Lower half of a drone's plug-in battery, 30,000 a year. Its upper half is a lid, already designed in PC-ABS V0, with side walls 1.1 mm thick and their outer faces at x = ±21.5. The pack is never opened again, and the plastic mustn't feed a flame.

Datum: the joint with the lid, centreline, front face; y rearward, depths downward. Inside go two 68 g cells, each 38 x 88 x 9.5 mm, stacked and centred at y = 46.35. A circuit board's underside is at depth 1, and the cells need 2 mm to swell.

The pack drops into a well 43.2 x 110.4 mm between its guide ribs at the top, tapering 1° a side, with its floor at depth 27.5 under 1 mm of squeezed foam. Two keys there, 1.2 mm thick at y = 94.85, reach in to x = ±19.2 and up to depth 15. A socket, 27 x 7 mm at y = 102.35, stands on your floor and is plugged from below. Latches 12 wide at y = 82.85 on both sides, and one 8 wide in front, reach depth 4.2.

The well and the foam fix the outside: 43 x 110.2 mm at the joint, 26.5 mm deep, with the same 1° taper. That taper is also the mould's draft.

With walls of 1.1 mm the floor's inside is at depth 25.4. The cells take 19 mm and leave 5.4 mm below the board. The latches hang lower and leave 2.2 mm above the cells, still enough for the 2 mm of swelling. At the floor the case is still 39.9 mm wide inside, so the 38 mm cells drop in.

PC-ABS in a V0 grade resists flame and welds well. Many such grades reach V0 only at 1.5 mm, so it must be one that is listed V0 at 1.1 mm or thinner. Small ridges along both side rims melt when the lid is welded on by ultrasound; they stop short of the latches. They are 0.3 mm high with a sharp tip, since 0.15 mm and a blunt top would be too little to start a good weld. They need a flat rim to melt against, so the lid's designer is asked to leave out the grooves, 0.15 mm deep, that the lid's model has over them.

Two grooves, walled inside, pass the keys with 0.5 mm at each side. A low frame with a flared mouth places the socket within 0.1 mm over its opening, and a rib 4 mm high keeps the cells away from it. The rim is notched 4.4 mm deep for the three latches. The foot's edge is rounded, which helps the pack find the well.

The model, in CadQuery:

```python
"""Battery case. Z runs upward, with the joint at z = 56; the front face is at y = -33.85."""

from math import radians, tan
import cadquery as cq

DRAFT = 1
SHUT_OFF = 3  # lean of the edges of windows, along which the mould's halves shut on each other
CORNER = 0.6
DECK = 56
BATTERY_FRONT = -34
BATTERY_REAR = 76.5
SEAM_GAP = 0.15  # from BATTERY_FRONT and BATTERY_REAR to the pack's end faces
LATCH_Y = 49
LATCH_W = 12
CASE_HALF = 21.5
CASE_Z = 29.5
CASE_WALL = 1.1
KEY_Y, KEY, KEY_TOP = 61, (2.3, 1.2), 41  # depth and width of the two keys; a pack that is the wrong way round stops on them, 4 above the blades of the plug that enters the socket
WELD_RIDGE, WELD_RUNS = (0.4, 0.3), ((-30, 41), (57, 73))  # width and height of the energy director on the case, and where it runs
CATCH_W = 8
CELL, CELL_Y = (38, 88, 9.5), 12.5  # the two cells may swell by a tenth before they meet anything but the foam pad between them and the board
POWER_Y = 68.5
POWER_PLUG = (27, 7)


def pad(at, w, l, z0, z1, draft=DRAFT, radius=0.0):
    """A block that has its outline at z0 and narrows toward z1; a negative draft widens it."""
    sketches = []
    for z, grow in ((z0, 0.0), (z1, -abs(z1 - z0) * tan(radians(draft)))):
        sketch = cq.Sketch().rect(w + 2 * grow, l + 2 * grow)
        if radius:
            sketch = sketch.vertices().fillet(radius + grow)
        sketches.append(sketch.moved(cq.Location(cq.Vector(0, 0, z))))
    return cq.Workplane("XY", origin=(*at, 0)).placeSketch(*sketches).loft(ruled=True)


def rib(at, w, l, root, tip):
    """A rib or a notch that has its outline at its tip and is wider toward its root."""
    return pad(at, w, l, tip, root, -0.6)


def opening(at, w, l, mouth, floor):
    """A window in a wall's rim that has its outline at its floor and is wider toward its mouth."""
    return pad(at, w, l, floor, mouth, -SHUT_OFF)


def battery_tub(top, bottom, grow):
    """A drafted tub on the battery's outline."""
    length = BATTERY_REAR - BATTERY_FRONT - 2 * SEAM_GAP
    middle = (0, (BATTERY_FRONT + BATTERY_REAR) / 2)
    return pad(middle, 2 * (CASE_HALF + grow), length + 2 * grow, top, bottom, radius=2.8 + grow)


HOOK_Z = 51.8


def keyways(wall=0.0):
    """The grooves in the case that pass the bay's keys."""
    depth, half = KEY[0] + 0.4 + wall, KEY[1] / 2 + 0.5 + wall
    groove = rib((CASE_HALF + 1 - depth / 2, KEY_Y), depth + 2, 2 * half, CASE_Z - 1, KEY_TOP + 0.5 + wall)
    return groove.mirror("YZ", union=True)


CASE_FLOOR = CASE_Z + CASE_WALL


def weld_ridge(y0, y1):
    """A pair of ridges on the case's rim as they are moulded, before the weld melts them down."""
    x, (width, height) = CASE_HALF - CASE_WALL / 2, WELD_RIDGE
    tip = 0.06  # sharp, so that the melting starts there
    section = [(x - width / 2, DECK), (x + width / 2, DECK), (x + tip / 2, DECK + height), (x - tip / 2, DECK + height)]
    ridge = cq.Workplane("XZ", origin=(0, y1, 0)).polyline(section).close().extrude(y1 - y0)
    return ridge.mirror("YZ", union=True)


def make_battery_case():
    case = battery_tub(DECK, CASE_Z, 0).faces("<Z").edges().fillet(CASE_WALL + CORNER)
    room = battery_tub(DECK + 0.5, CASE_FLOOR, -CASE_WALL).faces("<Z").edges().fillet(CORNER)
    case = case.cut(room)
    case = case.union(keyways(CASE_WALL).intersect(battery_tub(DECK, CASE_Z + CASE_WALL / 2, -CASE_WALL / 2)))
    case = case.cut(keyways())

    # a wall behind the cells, and a frame with a lead-in round the socket
    case = case.union(rib((0, CELL_Y + CELL[1] / 2 + 0.8), 22, 1, CASE_FLOOR - 0.3, CASE_FLOOR + 4))
    frame = (
        cq.Workplane("XY", origin=(0, POWER_Y, CASE_FLOOR - 0.3))
        .rect(POWER_PLUG[0] + 2.4, POWER_PLUG[1] + 2.4)
        .extrude(3.1)
        .edges("|Z")
        .fillet(1.5)
    )
    w, l = POWER_PLUG[0] + 0.2, POWER_PLUG[1] + 0.2
    socket = cq.Workplane("XY", origin=(0, POWER_Y, CASE_FLOOR)).rect(w, l).extrude(3)
    lead_in = pad((0, POWER_Y), w, l, CASE_FLOOR + 2, CASE_FLOOR + 3, -30)
    mouth = (
        cq.Workplane("XY", origin=(0, POWER_Y, CASE_Z - 1))
        .rect(POWER_PLUG[0] - 2.6, POWER_PLUG[1] - 1.2)
        .extrude(CASE_WALL + 2)
        .edges("|Z")
        .fillet(0.5)
    )
    case = case.union(frame).cut(socket).cut(lead_in).cut(mouth)

    # the catch lies to the pack's front as a latch does to its side
    latch = opening((CASE_HALF, LATCH_Y), 4, LATCH_W + 0.3, DECK + 1, HOOK_Z - 0.2)
    catch = opening((0, BATTERY_FRONT + SEAM_GAP), CATCH_W + 0.3, 4, DECK + 1, HOOK_Z - 0.2)
    case = case.cut(latch).cut(latch.mirror("YZ")).cut(catch)

    for y0, y1 in WELD_RUNS:
        case = case.union(weld_ridge(y0, y1))
    return case


result = make_battery_case()
```
